On one side of a tilting spray duct, a pivot has to carry the duct and turn it. Distances run outward from the outer face of the yoke arm. The duct's pad is at −17 mm, with a 30 mm centre recess and four M4 inserts on a 49 mm circle. A 30 × 42 × 7 bearing sits at −5 to 2, in a holder that starts at −9. The pivot goes in from outside, through the 60 mm hole in the arm that the holder then fills. A gear wheel, 30 mm bore and 14 mm wide, sits at 7 to 21 with a 4 × 4 × 12 key; a spacer fills the gap between bearing and gear. An encoder ring with a 28 mm bore must start at 29 and is 7 mm wide. The gear brings 7.6 N m, 11 at peak, and the duct weighs about 4 kg. It gets wet with farm chemicals. Sixty a year.

Bearing, gear and encoder all have to run true to one axis, so this is a single turned piece, in 303 stainless for the wet and for easy cutting.

At the duct end a 29.8 mm spigot, 3 mm long, centres it in the recess, and a 57 × 4 mm flange takes the four M4 screws. The flange ends at −13, so low screw heads still pass the bearing holder. A 33.5 mm shoulder stops the bearing's inner ring at −5. The 30 mm journal then takes bearing, spacer and gear in a row, closed by a circlip in a groove at 21. At 29 the shaft drops to 28 mm, and that step fixes the encoder ring's place.

A 22 mm bore takes about 170 g out. It leaves only 1.5 mm of wall under the keyway, the thinnest spot. The peak of 11 N m puts 733 N on the key, about 37 MPa on the keyway's side, which it bears. The bore's ends are chamfered 1.5 mm, and the outer one can be plugged.

CAD program (CadQuery, mm):

```python
"""Drive trunnion."""

import math
import cadquery as cq

YOKE_HALF = 131
SPINDLE_BEARING, SPINDLE_BORE, BORE_CHAMFER, SPINDLE_SHOULDER = (30, 42, 7), 22, 1.5, 33.5  # 6806
CLEAR_M4 = 4.5
TRUNNION_PCD = 49
BEARING_AT = -5
GEAR_AT = 7
GEAR_W = 14
MOTOR_PLATE_AT = 25
MOTOR_PLATE_T = 3
SPINDLE_END = 37
GEAR_KEY = (4, 4, 12)
GEAR_KEYWAY = 2.5
RING_BORE = 28
DUCT_PAD = 114

EDGE_BREAK = 0.4
SPINDLE_GROOVE = (28.6, 1.6)


def stepped(*steps, start, end):
    """The (radius, z) line of a shaft from (diameter, where it ends) steps, with chamfered shoulders and tapers for the small steps.
    start is (z, chamfer) and end a chamfer; both chamfers are negative in a bore."""
    (z, first), (last, top) = start, steps[-1]
    line, edge = [(steps[0][0] / 2 - first, z), (steps[0][0] / 2, z + abs(first))], math.copysign(EDGE_BREAK, first)
    for (a, z), (b, _) in zip(steps, steps[1:]):
        if abs(a - b) < 2:
            line += [(a / 2, z), (b / 2, z + 1)]
        elif (b - a) * edge > 0:
            line += [(a / 2, z), (b / 2 - edge, z), (b / 2, z + EDGE_BREAK)]
        else:
            line += [(a / 2, z - EDGE_BREAK), (a / 2 - edge, z), (b / 2, z)]
    return [*line, (last / 2, top - abs(end)), (last / 2 - end, top)]


GEAR_END = GEAR_AT + GEAR_W
TRUNNION_SEAT = DUCT_PAD - YOKE_HALF
JOURNAL = SPINDLE_BEARING[0] - 0.01
RING_AT = MOTOR_PLATE_AT + MOTOR_PLATE_T + 1
RING_SEAT = RING_BORE - 0.02  # the encoder ring stops on the journal's shoulder; its zero is taught at the tilt's end stop
DRIVE_TRUNNION = stepped(
    (29.8, TRUNNION_SEAT),
    (57, TRUNNION_SEAT + 4),
    (SPINDLE_SHOULDER, BEARING_AT),
    (JOURNAL, RING_AT),
    (RING_SEAT, SPINDLE_END),
    start=(TRUNNION_SEAT - 3, 0.5),
    end=0.5,
)


def cable_bore(line):
    """The bore of a spindle, chamfered at both ends."""
    return stepped((SPINDLE_BORE, line[-1][1]), start=(line[0][1], -BORE_CHAMFER), end=-BORE_CHAMFER)


line = DRIVE_TRUNNION

pivot = (
    cq.Workplane("XZ")
    .polyline([*line, *cable_bore(line)[::-1]])
    .close()
    .revolve(360, (0, 0, 0), (0, 1, 0))
)

groove_d, groove_w = SPINDLE_GROOVE
groove = (
    cq.Workplane("XY", origin=(0, 0, GEAR_END))
    .circle(groove_d / 2 + 3)
    .circle(groove_d / 2)
    .extrude(groove_w)
)

# A closed keyway on the +x side of the shaft
keyway = (
    cq.Workplane("YZ", origin=(SPINDLE_BEARING[0] / 2 - GEAR_KEYWAY, 0, GEAR_AT + GEAR_W / 2))
    .slot2D(GEAR_KEY[2], GEAR_KEY[0], 90)
    .extrude(GEAR_KEY[1])
)

holes = (
    cq.Workplane("XY", origin=(0, 0, TRUNNION_SEAT))
    .polarArray(TRUNNION_PCD / 2, 45, 360, 4)
    .circle(CLEAR_M4 / 2)
    .extrude(4)
)

result = pivot.cut(groove).cut(keyway).cut(holes)
```
